- Anchors two torque hinges to the ABS lid of a bench shaker, from inside its 3.5 mm rear wall, and carries a cable clamp.
- Datum: x from the lid's centre, y up the wall's inner face from the level of the hinge axis, which lies 5.5 mm outside that face.
- Flat room on the wall: x ±109, y 6.5 to 42 mm.
- Hinge leaves, 40 mm wide, pass through wall openings centred at x ±78 and open up to y 20.5. Their backs lie level with the inner face. Their M4 screws, at x ±65.5 and ±90.5, y 12.5, reach 2.8 mm past it.
- The wall has 3.4 mm holes at x ±62 and ±102, y 27.
- The cable clamp, 21 mm wide, needs an M3 thread at (0, 26), on the side away from the wall.
- Load: a push on the open lid pulls each hinge outward with 114 N at its axis. The hinges also hold the lid's weight, 0.47 N m, for hours.
- Spills, ethanol wiping. 2,000 needed yearly.

Hinge screws threaded into ABS would creep loose under a lid that hangs on them for hours, so the threads go into steel. The strip sits inside the wall, where an outward pull on the hinges presses it against the plastic round the openings.

It is laser cut from 3 mm S235, then drilled and tapped M4 in a jig. The screws reach 2.8 mm, which gives four turns of thread; 2 mm sheet would give fewer than three. Taking the top of each opening as the bending line, and only the leaf's width as carrying, 114 x 20.5 / (40 x 3² / 6) = 39 MPa, far below the steel's 235 MPa yield.

One piece, 217 x 26.5 mm, serves both hinges, so the jig sets their holes in line. Four 3 mm holes take pressed-in M3 studs, whose nuts go on from outside with nothing to hold inside. A 4.2 mm hole in the middle takes a pressed-in standoff for the cable clamp. Powder coating keeps spills from rusting it.

CAD program (build123d, mm):

```python
"""Hinge strip."""

from build123d import *

def both(*points): return [(side * x, *rest) for x, *rest in points for side in (-1, 1)]


CLINCH_HOLE = 4.2
HINGE_PX = 25
HINGE_PY = 25
HINGE_X = 78
HINGE_HOLES = both((HINGE_PY / 2, HINGE_PX / 2))
HINGE_TAPS = both(*((HINGE_X + x, y) for x, y in HINGE_HOLES))
LID_RIM = 6.5
STRIP_L, STRIP_TOP, STRIP_T = 217, 33, 3
STRIP_HOLES = both((62, 27), (102, 27))
STRAP_SCREW = 26


def strip_face():
    with BuildSketch() as face:
        with Locations((0, LID_RIM)):
            RectangleRounded(STRIP_L, STRIP_TOP - LID_RIM, 1, align=(Align.CENTER, Align.MIN))
        with Locations(*STRIP_HOLES):
            Circle(1.5, mode=Mode.SUBTRACT)
        with Locations((0, STRAP_SCREW)):
            Circle(CLINCH_HOLE / 2, mode=Mode.SUBTRACT)
    return face.sketch


with BuildPart() as strip:
    extrude(strip_face(), STRIP_T)
    with Locations(*HINGE_TAPS):
        Hole(2)

result = strip.part
```
